Under the nose of a space-themed toy aircraft sits a block that shows a forward ray light and keeps a hinge pin in place. Datum: the flat floor above it, on the centre line, straight over the pin; forward and down are positive, mm.

1. Two 1.4 x 4 tapping screws come down through the 0.9 floor, 14.9 forward and 10.5 to each side.
2. The pin lies across, 9.5 down, 1.5 in diameter and 20 long. It is loose in its lugs and must not slide out.
3. A battery door turns on that pin with knuckles of 1.8 radius. It must open past 90 degrees and then find a stop; its free end, 61.5 from the pin, may be pushed with 5 N. It has vents, 9 x 2 slots in pairs across it, with a solid web of 2.5 between them on the centre line; one pair lies 14.5 to 16.5 from the pin.
4. The light is a standard 3 mm LED with its leads from above, facing forward about 15 down.
5. Every gram counts. 100,000 a year.

Weight and knocks decide the material: PP, injection moulded as an open box with 0.7 mm walls. The box is 24 mm deep and narrows downward. Its rear wall leans forward, so the open door passes 90 degrees and comes to rest on the lower edge, about 15 mm from the pin. There a 5 N push becomes 5 × 61.5 / 15 = 20.5 N. The edge is some 10 mm wide, but it meets the door at a pair of vents, so only the 2.5 mm web between them bears on it. In the box's 0.7 mm bottom that makes 20.5 / (2.5 × 0.7) = 11.7 N/mm², against some 30 at which PP yields: it holds.

Two ears, 0.9 mm thick, reach back beside the hinge and stand 0.4 mm off each end of the pin. Fitting the block therefore locks the pin without another part.

The screws go into 3.2 mm bosses with 1.1 mm pilots. The lamp is pressed into a sleeve of 2.91 mm bore, because glue holds poorly on PP. Two rings round the sleeve make the ray barrel, and four ribs stand proud of the sides. One slide in the mould forms the barrel.

The part in CadQuery (millimetres):

```python
"""Nose block. The origin lies 17.1 behind the brief's datum and 5 above it; y points rearward and z up."""

import math
import cadquery as cq

WALL, PP_WALL = 0.9, 0.7  # the ears, and the walls of the box
TRAY_H = 5
PILOT_D = 1.1
BOSS_D = 3.2
BLOCK_ROWS = [(-TRAY_H, 16, 12, -47.5), (-15, 15.7, 11.7, -47.3), (-29, 7.5, 6.5, -47)]
BLOCK_REAR, BLOCK_KNEE = -20, -36
BLOCK_RIBS = (-25, -29.5, -34, -38.5)
BLOCK_SCREW = (10.5, -32)
BARREL_Z, BARREL_R, BARREL_L = -20.5, 7, 3.5
HINGE_Y = -17.1
HINGE_Z = -14.5
HINGE_PIN_L = 20
PIN_END_PLAY = 0.4
LED_D = 3
LED_GRIP, LED_SEAT_L = 0.09, 2.4  # in PP


def slope(degrees):
    return math.tan(math.radians(degrees))


def both_sides(x, y):
    return [(x, y, 0), (-x, y, 0)]


def post(d, root, end, draft=0.6):
    """A round boss or core pin on the z axis, d across at its end and wider toward its root."""
    length = abs(end - root)
    cone = cq.Solid.makeCone(
        d / 2 + length * slope(draft), d / 2, length, cq.Vector(0, 0, root), cq.Vector(0, 0, end - root)
    )
    return cq.Workplane(obj=cone)


def fin(length, width, root, end, draft=0.6):
    """A rib or slot about the z axis, length x width at its end and larger toward its root."""
    high = abs(end - root)
    return (
        cq.Workplane(cq.Plane((0, 0, root), (1, 0, 0), (0, 0, end - root)))
        .rect(length + 2 * high * slope(draft), width + 2 * high * slope(draft))
        .extrude(high, taper=draft)
    )


def block_body(inset=0):
    rows = [*BLOCK_ROWS[:-1], (BLOCK_ROWS[-1][0] + inset, BLOCK_ROWS[-1][1] + inset / 2, *BLOCK_ROWS[-1][2:])]
    plans = []
    for z, rear, front, y in rows:
        back = BLOCK_REAR - inset + (z + TRAY_H) * slope(3)
        half = [(rear - 1.1 * inset, back), (rear - 1.1 * inset, BLOCK_KNEE), (front - inset, y + inset)]
        points = [*half[::-1], *[(-a, b) for a, b in half]]
        plan = cq.Sketch().polygon([*points, points[0]]).vertices().fillet(2.5 - inset).reset()
        plans.append(plan.moved(cq.Location(cq.Vector(0, 0, z))))
    return cq.Workplane("XY").placeSketch(*plans).loft(ruled=True)


def barrel_plane(out=0):
    return cq.Plane((0, BLOCK_ROWS[1][3] + 0.6 - out, BARREL_Z), (1, 0, 0), (0, -1, 0))


def make_nose_block():
    block = block_body()

    ribs = cq.Workplane("XY")
    for y in BLOCK_RIBS:
        ribs = ribs.add(fin(40, 1.3, -TRAY_H, BARREL_Z - 2).translate((0, y, 0)))
    ribs = ribs.combine()
    block = block.union(ribs.intersect(block_body(-0.8)))

    for place in both_sides(HINGE_PIN_L / 2 + PIN_END_PLAY + WALL / 2, HINGE_Y - 2):  # ears that shut the hinge pin in
        block = block.union(fin(WALL, 5.6, -TRAY_H, HINGE_Z - 1).translate(place))
    block = block.cut(block_body(PP_WALL))

    boss = post(BOSS_D, BLOCK_ROWS[-1][0], -TRAY_H).cut(post(PILOT_D, -TRAY_H, -TRAY_H - 6.5, 0.1))
    for place in both_sides(*BLOCK_SCREW):
        block = block.union(boss.translate(place).intersect(block_body(PP_WALL / 2)))

    barrel = cq.Location(barrel_plane())
    for r, length in ((BARREL_R, BARREL_L), (BARREL_R - 2.6, BARREL_L + 1)):  # two rings round the ray lamp
        ring = post(2 * r, 0, length, 1).cut(post(2 * (r - 1.1), length, 0, 1))
        block = block.union(cq.Workplane(obj=ring.val().moved(barrel)))
    sleeve = post(LED_D + 2 * PP_WALL, 0, LED_SEAT_L)  # the lamp is pressed into this sleeve
    block = block.union(cq.Workplane(obj=sleeve.val().moved(barrel)))
    bore = cq.Workplane(barrel_plane()).circle(LED_D / 2 - LED_GRIP / 2).extrude(LED_SEAT_L, both=True)
    return block.cut(bore)


result = make_nose_block()
```
